When a child forces this toy robot's arm, something has to give and then find its place again. That is your part. It sits in the neck and keeps the shoulder shaft from turning there.

Datum: the shaft's axis and the open face of the neck's drum. The shaft is a steel hexagon, 2.0 mm across flats. The drum is a fixed pocket, 9.8 in diameter and 3.4 deep, with six notches 60° apart. Each is 0.3 deep, has flanks of 25° and suits a nose of 0.9 radius. The chest's frame, which the shaft also runs through, stands about 0.6 off the open face and keeps the part in.

The arms ask about 5 N mm of the shaft. It should hold to about 20 N mm and let go at the same torque either way. Assembly is by hand and nobody will time it. One a toy, 200,000 a year.

Hub and springs can be one piece if the material bends well, so I mould it in acetal, as a flat shape 3 mm thick. That leaves 0.4 of end room in the drum.

One spoke, 1.6 wide, carries two curved springs, each a quarter ring of 4.2 mean radius and 0.85 thick. They are mirror images: whichever way the shaft is forced, one nose leads and the other trails, so the torque is the same.

Each nose starts with 0.1 of preload and must rise 0.3 more. Over 0.4 mm such a quarter ring pushes with about 2.7 N. Two of them on 25° flanks, with friction, give 17 to 20 N mm. The root sees 2.7 × 4.2 = 11 N mm, or 31 MPa, which acetal bears for a moment; at rest it sees a quarter of that.

The bore is a hexagon, 2.03 across flats. Six flats and six notches match, so it can't go in out of step.

CAD program (CadQuery, mm):

```python
"""Arm clutch. A hub with one spoke, from which a curved spring runs each way; their noses sit in the drum's notches.

The shaft's axis is z, which runs into the drum. The face on z = 0, with the bore's lead-in, lies 0.2 inside the drum's open face.
"""

from math import sqrt
import cadquery as cq

SHOULDER_AF = 2
DRUM_BORE_R = 4.9
NOTCH_DEPTH = 0.3
PAWL_W, PAWL_T, PAWL_R, PAWL_ANGLE, PAWL_NOSE_R, PAWL_PRELOAD, PAWL_SPOKE = 3, 0.85, 4.2, 135, 0.9, 0.1, 1.6
PAWL_SEAT_R, SPOKE_ANGLE = DRUM_BORE_R + NOTCH_DEPTH - PAWL_NOSE_R, PAWL_ANGLE - 90

outer_r, inner_r = PAWL_R + PAWL_T / 2, PAWL_R - PAWL_T / 2
nose_at = PAWL_SEAT_R + PAWL_PRELOAD

# The springs, spoke and hub, with the spoke along x
spoke = cq.Workplane("XY").rect(PAWL_R, PAWL_SPOKE, centered=(False, True)).extrude(PAWL_W)
hub = cq.Workplane("XY").circle(2.1).extrude(PAWL_W)
noses = cq.Workplane("XY").pushPoints([(0, nose_at), (0, -nose_at)]).circle(PAWL_NOSE_R).extrude(PAWL_W)

clutch = (
    cq.Workplane("XY")
    .moveTo(0, outer_r)
    .threePointArc((outer_r, 0), (0, -outer_r))
    .lineTo(0, -inner_r)
    .threePointArc((inner_r, 0), (0, inner_r))
    .close()
    .extrude(PAWL_W)
    .union(spoke)
    .union(hub)
    # where the spoke meets the springs
    .edges("|Z")
    .edges(cq.selectors.BoxSelector((PAWL_R - 1, -PAWL_SPOKE, 0), (PAWL_R, PAWL_SPOKE, PAWL_W)))
    .fillet(0.5)
    .union(noses)
    .rotate((0, 0, 0), (0, 0, 1), SPOKE_ANGLE)
)

# The hexagonal bore and its lead-in
bore = cq.Workplane("XY").polygon(6, 2 * (SHOULDER_AF + 0.03) / sqrt(3)).extrude(PAWL_W)
lead_in = cq.Workplane(obj=cq.Solid.makeCone(2.7 / 2, 2.7 / 2 - 0.4, 0.4))

result = clutch.cut(bore).cut(lead_in)
```
